Flask clamps are screwed to this platform, which swings round a 12.7 mm radius at up to 400 rpm without turning. It carries 13 kg of flasks and should stay light. The chamber is 850 x 580 mm and the orbit is centred in it; keep at least 20 mm from every wall.

From below it rests on a plate, held by four countersunk M8 screws at ±95.25 and ±76.2 mm from its centre. Clamps use 10-24 UNC countersunk screws with 9.8 mm heads. Small clamps take one screw. Large ones take five, in the centre and at the corners of a 57.15 mm square. Their sheet is only 0.61 mm thick with 9 mm holes, countersunk to 9.8 mm at the top, and the heads must end flush. Labs rearrange clamps freely. It gets wet, and is wiped with 70% ethanol. Plan for 400 a year.

At 760 x 460 mm the plate passes the walls with 32 and 47 mm to spare. Aluminium 6061-T6, 7.94 mm thick, keeps it to about 7.4 kg. The ends overhang the screws by 285 mm; with its own weight and its share of the load, an end sags about 0.2 mm.

The five-screw pattern fits almost anywhere on a staggered grid: rows 28.6 mm apart, holes 57.15 mm apart in each row, every other row shifted by half. That gives 183 tapped holes, after leaving out the four that crowd the M8 screws.

A 0.61 mm sheet can't hold a countersunk head, so each tapped hole has its own 8.8 mm countersink, and the head sinks through the clamp into it. The sinks taper at 82°, as 10-24 heads do: in a 90° sink a head lands on the bottom, stands about 0.3 mm proud and leaves the clamp loose. At 82° its top can come down to 0.58 mm above the plate, just under the clamp's 0.61 mm, so it ends flush and holds the clamp down. About 5.7 mm of thread remains. A shallow ring is milled round each hole. The outline is laser-cut, the holes are machined, and the plate is anodised black against wet and wiping.

CAD program (build123d, mm):

```python
"""Platform."""

from math import dist
from build123d import *

SIDES = (-1, 1)
CLEAR, SINK = {3: 3.4, 4: 4.5, 5: 5.5, 6: 6.6, 8: 9}, {6: 13.6, 8: 18.1}
MOUNT_SCREWS = [(x * 95.25, y * 76.2) for x in SIDES for y in SIDES]
PLATFORM = (760, 460, 7.94)
GRID = 57.15
UNC10 = (4.83, 1.058)
RING = (17, 12.2, 0.6)
PLATFORM_SINK = 8.8
PLATFORM_HOLES = [(i * GRID / 2, j * GRID / 2) for j in range(-7, 8) for i in range(-12, 13)
                  if (i - j) % 2 == 0 and min(dist((i * GRID / 2, j * GRID / 2), p) for p in MOUNT_SCREWS) > 20]

with BuildPart() as platform:
    with BuildSketch():
        RectangleRounded(*PLATFORM[:2], 4)
    extrude(amount=-PLATFORM[2])
    with Locations(*PLATFORM_HOLES):
        CounterSinkHole(UNC10[0] / 2, PLATFORM_SINK / 2, PLATFORM[2], 82)  # the taper of 10-24 heads
    with BuildSketch(), Locations(*PLATFORM_HOLES):
        Circle(RING[0] / 2)
        Circle(RING[1] / 2, mode=Mode.SUBTRACT)
    extrude(amount=-RING[2], mode=Mode.SUBTRACT)
    with Locations(*MOUNT_SCREWS):
        CounterSinkHole(CLEAR[8] / 2, SINK[8] / 2, counter_sink_angle=90)

result = platform.part
```
